A survey boat's data antenna has to stand upright on the deck and survive a 10 g knock. It is a 38 mm tube, 0.38 kg, with its lower end 42 mm above the deck and its tip at 626; the space beneath is for its cable. Measured from its axis at deck level, a clamp saddle presents a flat face 19 mm inboard, with two M5 threads 26 mm fore and aft at 64 mm up. A U-bolt has M5 legs 21.5 mm fore and aft at 119 up. The deck offers four M4 threads, 19 and 1 mm outboard of the axis, each 20 mm fore and aft. The flat deck ends 28 mm outboard, a cover starts 39 mm inboard, and the round flange of an antenna socket starts 32.5 mm aft. Build 150 a year, for salt spray.

At 10 g the antenna pushes with 0.38 x 98 = 37 N at its middle, 334 mm up, which is 12.5 N m at the deck. An angle bracket carries that with one bend, so I laser cut and bend it from 4.76 mm 5052-H32, an alloy that bends well and resists salt.

It is 64 mm wide, to take the saddle's screws at 52 mm spacing, and 134 mm high, so that the U-bolt holds the antenna 55 mm above the saddle's screws. The upright's face is 19 mm from the axis and touches the saddle directly. The foot turns outboard under the antenna and ends 27 mm out, still on the flat deck. Aft, it clears the socket's flange by only 0.5 mm, as much as its holes let it shift, so it is held forward while its screws are tightened.

The weakest line is across two foot holes: 12,500 / (54 x 4.76² / 6) = 61 MPa, about a third of yield. The inside bend radius is 7.5 mm, which the plate takes without cracking. Foot holes are 5 mm for M4, so the screws find their threads. Edges are tumbled and the part is powder coated.

The part in CadQuery (millimetres):

```python
"""Antenna upright."""

import cadquery as cq

SIDES = (1, -1)  # fore, aft
CLEAR = {3: 3.4, 4: 4.5, 5: 5.5, 6: 6.6}
LOOSE = 5  # for an M4 in a laser-cut pattern of holes
PLATE = 4.76
MAST_D = 38
UPRIGHT_W, UPRIGHT_H, UPRIGHT_FOOT, UPRIGHT_R, FOOT_BOLT_X, FOOT_BOLT_Y = 64, 134, 46, 7.5, (-19, -1), 20
SADDLE_Z = 44
SADDLE_H = 40
SADDLE_BOLT = 26
UBOLT_D = 5
UBOLT_Z = 119
FOOT_BOLTS = [(x, s * FOOT_BOLT_Y) for x in FOOT_BOLT_X for s in SIDES]

UBOLT_R = (MAST_D + UBOLT_D) / 2
UPRIGHT_BOLTS = [(s * y, z) for y, z in ((SADDLE_BOLT, SADDLE_Z + SADDLE_H / 2), (UBOLT_R, UBOLT_Z)) for s in SIDES]

toe = MAST_D / 2 - UPRIGHT_FOOT
inner, outer = MAST_D / 2, MAST_D / 2 + PLATE
bend_x, bend_z = inner - UPRIGHT_R, PLATE + UPRIGHT_R  # centre of the bend

upright = (
    cq.Workplane("XZ")
    .moveTo(toe, 0)
    .lineTo(bend_x, 0)
    .tangentArcPoint((outer, bend_z), relative=False)
    .lineTo(outer, UPRIGHT_H)
    .lineTo(inner, UPRIGHT_H)
    .lineTo(inner, bend_z)
    .tangentArcPoint((bend_x, PLATE), relative=False)
    .lineTo(toe, PLATE)
    .close()
    .extrude(UPRIGHT_W / 2, both=True)
)

foot_holes = cq.Workplane("XY").pushPoints(FOOT_BOLTS).circle(LOOSE / 2).extrude(PLATE + 1)
upright_holes = (
    cq.Workplane("YZ", origin=(inner, 0, 0))
    .pushPoints(UPRIGHT_BOLTS)
    .circle(CLEAR[5] / 2)
    .extrude(PLATE + 1)
)

result = upright.cut(foot_holes).cut(upright_holes)
```
